- Ties a lifting chain to the carriage of a stacker. The chain ends in an M12 stud with nuts above and below this part; the nuts are 18 mm across flats.
- Datum: the stud's axis, which is vertical. The carriage plate's flat front face lies 16 mm behind it, in weldable steel.
- Pull: upwards, 10 kN at the most, with the lift's relief valve open. It repeats with every lift.
- Room: the lift cylinder's widest part passes 18 mm in front of the axis. A side cheek stands 40 mm outboard.
- The stud has 85 mm of thread for nuts, lock nut, split pin and adjustment.
- 600 a year.

With the plate only 16 mm from the pull, a short flat shelf is enough; no gusset is needed. It is laser-cut from 20 mm S355 and welded to the carriage plate.

In plan it tapers from 60 mm at the plate to 36 mm at the front. The wide end gives the weld its length where bending is greatest: 10 kN × 16 mm / (60 × 20² / 6) = 40 MPa in the lug. The narrow end needs only to seat the nut.

The front edge lies 15 mm from the stud's axis. That supports the whole nut, whose corners reach 10.4 mm, and still passes the cylinder with 3 mm to spare.

A 13.5 mm hole gives the M12 stud some freedom, so it can line up with the chain. Its thread needs no tapping here, because the nuts clamp from both sides.

The model, in CadQuery:

```python
"""Anchor lug."""

import cadquery as cq

CLEAR = {3: 3.4, 4: 4.5, 5: 5.5, 6: 6.6, 8: 9, 10: 11, 12: 13.5}
RAM_AT = (175, 340)
CHAIN_R = 44
ANCHOR_T = 20
ANCHOR_EDGE = 15
CARRIAGE_Y = 400


def mirrored(half):
    """A closed outline from its right half."""
    return half + [(-x, y) for x, y in reversed(half) if x]


back = CARRIAGE_Y - RAM_AT[1] - CHAIN_R
lug = (
    cq.Workplane("XY")
    .polyline(mirrored([(18, -ANCHOR_EDGE), (30, back)]))
    .close()
    .extrude(ANCHOR_T)
    .faces(">Z")
    .workplane(origin=(0, 0, 0))
    .hole(CLEAR[12])
)

result = lug
```
